- Closes one end of a robot's elbow and turns with the forearm.
- Datum: the elbow's axis at the outer face of the forearm's side plate; x toward the wrist, z outward.
- The side plate is 28 mm wide and 3 thick, with a round end about the axis. It leaves toward +x.
- Two lugs on that end, as thick as the plate, reach 24 mm from the axis; one stands out beside the plate as far as x = 13.7. The elbow's stop runs between them, 15 to 21.4 mm from the axis and up to z = 0.5, and does not turn with the cap.
- Four M3 screw heads, 1.65 mm high, stand on it on a 16 mm circle.
- A countersunk M3 x 12 screw on the axis holds the cap. It needs 5 mm of thread in the servo behind the side plate.
- The upper arm's drum, 74 mm across, ends at z = -6 and does not turn with the cap.
- A 3.5 mm lead leaves beside the side plate, within 21 mm of its middle line.
- Visitors touch it: no edge to catch, no gap for a finger.
- 60 a year.

The cap continues the drum's outline, so it is a shallow 74 mm dish. Its rim comes down to z = -5.5, which leaves a 0.5 mm running gap that no finger can enter. A 7 mm radius rounds the outer edge.

Inside there is 2 mm of height, enough for the 1.65 mm screw heads. With a 2 mm face the cap stands only 4 mm above the side plate, and the 12 mm screw keeps its 5 mm of thread. A small boss on the axis carries the screw's pull straight to the side plate, so the thin face does not dish.

One screw would let the cap spin. Two tabs straddle the side plate with 0.15 mm on each side and hold the angle. The rim is notched 42 mm wide toward the wrist, for the plate and the lead beside it.

Sintered PA12 makes boss, tabs and notch together; the face is sanded and painted black.

The model, in build123d:

```python
"""Elbow cap. On a cheek's outer face; x points to the wrist."""

from build123d import *

RIGHT, LEFT = -1, 1
SIDES = (RIGHT, LEFT)
THIN = 2.5  # sintered shells
CLEAR = {3: 3.4, 4: 4.5, 5: 5.5, 6: 6.6, 8: 9}
CAP_HEAD, BUTTON_HEAD, SUNK_HEAD = "ISO4762", "ISO7380", "ISO10642"
HEADS = {CAP_HEAD: {3: (5.5, 3, 2.5), 4: (7, 4, 3), 5: (8.5, 5, 4), 6: (10, 6, 5), 8: (13, 8, 6)},
         BUTTON_HEAD: {3: (5.7, 1.65, 2), 4: (7.6, 2.2, 2.5), 5: (9.5, 2.75, 3), 6: (10.5, 3.3, 4)},
         SUNK_HEAD: {3: (6.72, 1.86, 2), 5: (11.2, 3.1, 3), 6: (13.44, 3.72, 4)}}
HORN_SPAN = 48
DRUM_R = 37
DRUM_W = 42
ELBOW_W = 62
CHEEK_T, CHEEK_W = 3, 28


def block(x0, x1, y0, y1, z0, z1):
    """A box between two values on each axis."""
    return Solid.make_box(abs(x1 - x0), abs(y1 - y0), abs(z1 - z0), Plane((min(x0, x1), min(y0, y1), min(z0, z1))))


def both(value):
    return -value, value


def facing(way, points):
    """Places whose z points that way: where a screw's head, or a hole's mouth, looks."""
    return [Plane(p, z_dir=way).location for p in points]


def holes(places, d, depth):
    with Locations(*places):
        Cylinder(d / 2, depth, align=(Align.CENTER, Align.CENTER, Align.MAX), mode=Mode.SUBTRACT)


def countersinks(places, m, depth):
    d = HEADS[SUNK_HEAD][m][0]
    holes(places, CLEAR[m], depth)
    with Locations(*places):
        Cone(CLEAR[m] / 2, d / 2, (d - CLEAR[m]) / 2, align=(Align.CENTER, Align.CENTER, Align.MAX), mode=Mode.SUBTRACT)


def rounded(plane, corners):
    """A sketch through corners (u, v) or (u, v, radius)."""
    with BuildSketch(plane) as shape:
        Polygon(*[c[:2] for c in corners], align=None)
        for u, v, radius in [c for c in corners if len(c) == 3]:
            fillet(shape.vertices().sort_by_distance((u, v))[0], radius)
    return shape.sketch


UP = (0, 0, 1)

low, high = DRUM_W / 2 + 0.5 - HORN_SPAN / 2 - CHEEK_T, ELBOW_W / 2 - HORN_SPAN / 2 - CHEEK_T
with BuildPart() as cap:
    revolve(rounded(Plane.XZ, [(0, high), (0, 0), (3.5, 0), (3.5, high - 2), (DRUM_R - THIN, high - 2, 4.5), (DRUM_R - THIN, low), (DRUM_R, low), (DRUM_R, high, 7)]), Axis.Z)
    add(block(20, DRUM_R, *both(CHEEK_W / 2 + 7), low, 0.2), mode=Mode.SUBTRACT)  # for the cheek, and the lead beside it
    for s in SIDES:
        add(block(14, 22, s * (CHEEK_W / 2 + 0.15), s * (CHEEK_W / 2 + 2.15), -2, high - 2))
    countersinks(facing(UP, [(0, 0, high)]), 3, high)

result = cap.part.solid()
```
